A pierced sheet dish turns about once a second on top of a toy's antenna, in plain view. This part joins the dish to the antenna wire. The wire is 1.5 mm in diameter, knurled at its end, which is cut square, and stops level with the dish's back. The dish is 0.3 mm thick with a 3.3 mm hole, and is flat only out to 2.8 mm radius. If a child holds the dish, the clockwork twists the joint with up to 8.6 N mm. The dish must go on last, by hand press, and stay on. Quantity: 50,000 a year, indoors, no lead.

The joint has to grip a wire on one side and a thin sheet on the other, so I make it a hollow rivet, cold-headed in C260 brass and pierced.

The body behind the dish is 4.2 mm across and 3 mm long. Its 1.45 mm bore is pressed on the 1.5 mm knurled wire, and 2.7 mm of grip keeps the dish from wobbling. The body stays inside the dish's flat, which is 5.6 mm across.

A 3.2 mm neck passes through the dish's hole. In front, the bore opens to 2.1 mm, which leaves a wall of 0.55 mm that can be rolled outward. It ends as a rounded head 4.6 mm across and 1.2 mm high, which clamps the sheet against the shoulder and gives the dish a finished centre. The hub is staked to the dish first, so that the last step is one straight push. A 0.3 mm chamfer breaks the rear edge on the outside. The bore is 0.05 mm smaller than the square-cut wire, so with a sharp mouth nothing would centre the hub as the push begins. Its rear mouth therefore has a 90° countersink, 2.05 mm across and 0.3 mm deep, which leaves 2.7 mm of bore to grip the wire.

CAD program (OpenSCAD, mm):

```openscad
// Dish hub. A hollow rivet: its shoulder is z = 0, and its mouth is rolled over the dish.

$fn = 96;
eps = 0.01;

KNURL_BORE = 1.45;  // what is pressed on a knurled pin
DISH_T = 0.3;
HUB_D = 4.2;
HUB_L = 3.0;
HUB_NECK = 3.2;
HUB_BORE = 2.1;
HUB_HEAD = 4.6;
HUB_HEAD_H = 1.2;
LEAD_IN = 0.3;
HEAD_R = 0.5;

closed = true;

module rod(d, z0, z1) {
    translate([0, 0, min(z0, z1)])
        cylinder(d = d, h = abs(z1 - z0));
}

// A disc on z = 0 with its top edge rounded.
module rounded_head(d, h, r) {
    rotate_extrude()
        polygon(concat(
            [[0, 0], [d / 2, 0]],
            [for (i = [0 : 24]) let (a = i * 90 / 24)
                [d / 2 - r + r * cos(a), h - r + r * sin(a)]],
            [[0, h]]
        ));
}

difference() {
    union() {
        translate([0, 0, -HUB_L])
            cylinder(d1 = HUB_D - 2 * LEAD_IN, d2 = HUB_D, h = LEAD_IN);
        rod(HUB_D, -HUB_L + LEAD_IN, 0);
        rod(HUB_NECK, 0, DISH_T);
        if (closed)
            translate([0, 0, DISH_T])
                rounded_head(HUB_HEAD, HUB_HEAD_H, HEAD_R);
        else
            rod(HUB_NECK, DISH_T, DISH_T + 0.96 * HUB_HEAD_H
                * (pow(HUB_HEAD, 2) - pow(HUB_BORE, 2)) / (pow(HUB_NECK, 2) - pow(HUB_BORE, 2)));
    }
    rod(HUB_BORE, 0, 2 * HUB_L);
    rod(KNURL_BORE, -HUB_L - eps, eps);
    // centres the hub on the square-cut wire
    translate([0, 0, -HUB_L - eps])
        cylinder(d1 = KNURL_BORE + 2 * (LEAD_IN + eps), d2 = KNURL_BORE, h = LEAD_IN + eps);
}
```
